A vertical glass burette barrel, 19 mm outside and 15 mm inside, plugs onto a fixed head at its top and needs a support at its lower end. Taking that end and the barrel's axis as zero, the mounting wall is 17 mm behind, with M4 threads 18 mm either side at -2 mm. An 8 mm piston rod runs through on the axis, and at the bottom of its stroke a 12 mm piston core comes down to +1 mm. The slide that drives the rod rises to -20 mm. To change the glass, the support is unscrewed and must drop at least 10 mm with the slide at its top, since the head's plug is 8 mm deep. A window lies 15.5 mm in front of the axis. Seal drag pulls the glass down with about 13 N, and titrant may leak here. With four to an instrument, 400 are needed a year.

The load is only 13 N, so changing the glass shapes this part. It is milled from 6061 aluminium and anodised. That coat lasts only between about pH 4 and 9: caustic and strongly acid titrants eat through it, so a leak must be rinsed off at once.

The barrel stands 4 mm deep in a 19.2 mm seat. The loose fit keeps the metal from gripping the glass, and the wall round it is 2.4 mm. Below the seat, a 10 mm hole gives the piston rod 1 mm all round, and the seat's floor stays 1 mm under the piston core at its lowest point.

The bracket is 12 mm high, from -8 to +4 mm. That leaves 12 mm down to the slide, so once unscrewed it drops far enough for the glass to clear its 8 mm plug. Two ears, 9 mm thick, take M4 screws from the front, where the user can reach them. The nose is rounded to 12 mm radius about the barrel and stays 3.5 mm behind the window.

The part in CadQuery (millimetres):

```python
"""Barrel bracket. The brief's zero, the barrel's lower end on its axis, lies at (0, 19, 137) here; z points up and y back to the wall."""

import cadquery as cq

CLEAR = {3: 3.4, 4: 4.5, 5: 5.5}
BULKHEAD_Y = 36
BURETTE_Y = 19
BARREL_D = 19
BARREL_Z = 137
BRACKET_Z, BRACKET_H, BRACKET_SCREW_X, BRACKET_EAR = 129, 12, 18, 9  # unscrewed, it drops 12, and the glass leaves its head after 8

BRACKET_POINTS = [(side * BRACKET_SCREW_X, BRACKET_Z + BRACKET_H / 2) for side in (-1, 1)]

ear, wide = BULKHEAD_Y - BRACKET_EAR, BRACKET_SCREW_X + 6
top = BRACKET_Z + BRACKET_H

plan = (
    cq.Workplane("XY", origin=(0, 0, BRACKET_Z))
    .moveTo(-12, BURETTE_Y)
    .threePointArc((0, BURETTE_Y - 12), (12, BURETTE_Y))
    .lineTo(12, ear)
    .lineTo(wide, ear)
    .lineTo(wide, BULKHEAD_Y)
    .lineTo(-wide, BULKHEAD_Y)
    .lineTo(-wide, ear)
    .lineTo(-12, ear)
    .close()
)

result = (
    plan.extrude(BRACKET_H)
    .edges("|Z")
    .filter(lambda e: abs(e.Center().y - ear) < 0.1)
    .fillet(2.6)
    # barrel seat, with a lead-in, over a through hole
    .copyWorkplane(cq.Workplane("XY", origin=(0, BURETTE_Y, top)))
    .cboreHole(10, BARREL_D + 0.2, top - BARREL_Z)
    .edges(cq.selectors.NearestToPointSelector((0, BURETTE_Y, top)))
    .chamfer(0.4)
    # screw holes through the ears
    .copyWorkplane(cq.Workplane("XZ", origin=(0, BULKHEAD_Y, 0)))
    .pushPoints(BRACKET_POINTS)
    .circle(CLEAR[4] / 2)
    .cutBlind(BRACKET_EAR)
)
```
